Between a toy's gearbox and its slider runs a flat piece that takes the crank's motion and passes it on through a spring. Depths are forward from the gearbox's face; heights are from the crank pin's centre.

The acetal pin is 3.6 mm across, reaches 2.6 mm deep and circles at 4 mm radius. The acetal slider's back lies at 2.9 mm, between ribs 25.8 mm apart.

The spring stands upright on the centre line, 7 mm across, with its axis 4.5 mm deep. It fills a pocket in the slider from 5.7 to 31.7 mm high and 8.2 mm deep. Tunnels 2.5 mm wide run on from both ends of the pocket. The piece must press the spring from either end: 22 N at rest, 37 N at most.

A boss on the gearbox, 3.9 mm across and 0.7 mm proud, stands 12.5 mm above the crank axis. Two rails, 4.2 to 5.4 mm either side of centre, continue the gearbox's face upward. Two posts for the sound board rise forward from that face, past the piece: 4.6 mm across there, 9.3 mm either side of centre and 20.5 mm above the crank axis. 200,000 a year.

The gap is 2.9 mm, so the plate is 2.4 mm thick with running clearance on both faces. Nylon slides well on the acetal pin and slider.

A level slot, 3.8 mm wide and 9 mm between its end centres, lets the pin travel sideways and passes on only the vertical motion. The bar below it is 3.8 mm high: 37 N over a 12.8 mm span gives at most 21 MPa.

A window, 6.2 by 26 mm, lets the spring sink into the plate and clears the gearbox's boss through the whole stroke. At each end of the window stands a blade, 2 mm wide and 3.3 mm high, that runs in the slider's tunnel and pushes the spring. At worst half the force acts at the spring's far edge, 5.3 mm out from the plate: 18.5 × 5.3 / 3.63 = 27 MPa at the blade's root.

The plate is 25.4 mm wide for guidance and narrows to a 13.2 mm tail on the rails, which passes between the sound board's posts with 0.4 mm to spare on each side.

The part in CadQuery (millimetres):

```python
"""Yoke. A plate with the crank's slot, and a blade at each end of the spring.

Drawn where it sits in the toy: the gearbox's face lies at y = -14, forward is -y, the centre line is at x = 0, and the crank pin's centre is at z = 68.3.
"""

import math
import cadquery as cq

CRANK_Z = 64.5
CASE_R = 12.4
CASE_FRONT = -14
THROW = 4
CRANK_ANGLE = 18
CRANK_PIN = 3.6
YOKE_Y = CASE_FRONT - 0.3
YOKE_T = 2.4
SPRING_Y, BLADE_W, BLADE_L = -18.5, 2, 3.3
OVERLOAD_COIL = dict(wire=0.9, outer=7, active_coils=16, free_length=38, fitted_length=26)
PIN_Z = CRANK_Z + THROW * math.cos(math.radians(CRANK_ANGLE))
SPRING_LOW = PIN_Z + 5.7
SPRING_HIGH = SPRING_LOW + OVERLOAD_COIL["fitted_length"]


def tan(degrees):
    return math.tan(math.radians(degrees))


def mirrored(half):
    """A whole outline from its right half."""
    return half + [(-px, pz) for px, pz in reversed(half)]


def oblong(width, height, r=0.5):
    return cq.Sketch().rect(width, height).vertices().fillet(r)


YOKE_TOP, YOKE_TAIL = SPRING_HIGH + BLADE_L + 3, 6.6
CHANNEL_X = CASE_R + 0.5
POCKET_Y = SPRING_Y - OVERLOAD_COIL["outer"] / 2 - 0.2

x, front = CHANNEL_X - 0.2, YOKE_Y - YOKE_T
plate = mirrored([(x, PIN_Z - 5.7), (x, PIN_Z + 8), (YOKE_TAIL, PIN_Z + 13), (YOKE_TAIL, YOKE_TOP)])
yoke = (
    cq.Workplane("XZ", origin=(0, YOKE_Y, 0))
    .polyline(plate)
    .close()
    .extrude(YOKE_T)
    .edges("|Y")
    .fillet(2)
)

slots = (
    cq.Workplane("XZ", origin=(0, YOKE_Y, 0))
    .pushPoints([(0, PIN_Z)])
    .slot2D(2 * THROW + 1 + CRANK_PIN + 0.2, CRANK_PIN + 0.2)
    .extrude(YOKE_T)
)
window = (
    cq.Workplane("XZ", origin=(0, YOKE_Y, (SPRING_LOW + SPRING_HIGH) / 2))
    .rect(OVERLOAD_COIL["outer"] - 0.8, SPRING_HIGH - SPRING_LOW)
    .extrude(YOKE_T)
)
yoke = yoke.cut(slots).cut(window)

blade_depth = front - (POCKET_Y + 0.2)
inset = blade_depth * tan(0.5)
root = oblong(BLADE_W, BLADE_L, 0.3)
tip = oblong(BLADE_W - 2 * inset, BLADE_L - 2 * inset, 0.3)
for z in (SPRING_LOW - BLADE_L / 2, SPRING_HIGH + BLADE_L / 2):
    blade = (
        cq.Workplane("XZ", origin=(0, front, z))
        .placeSketch(root, tip.moved(cq.Location(cq.Vector(0, 0, blade_depth))))
        .loft(ruled=True)
    )
    yoke = yoke.union(blade)

result = yoke
```
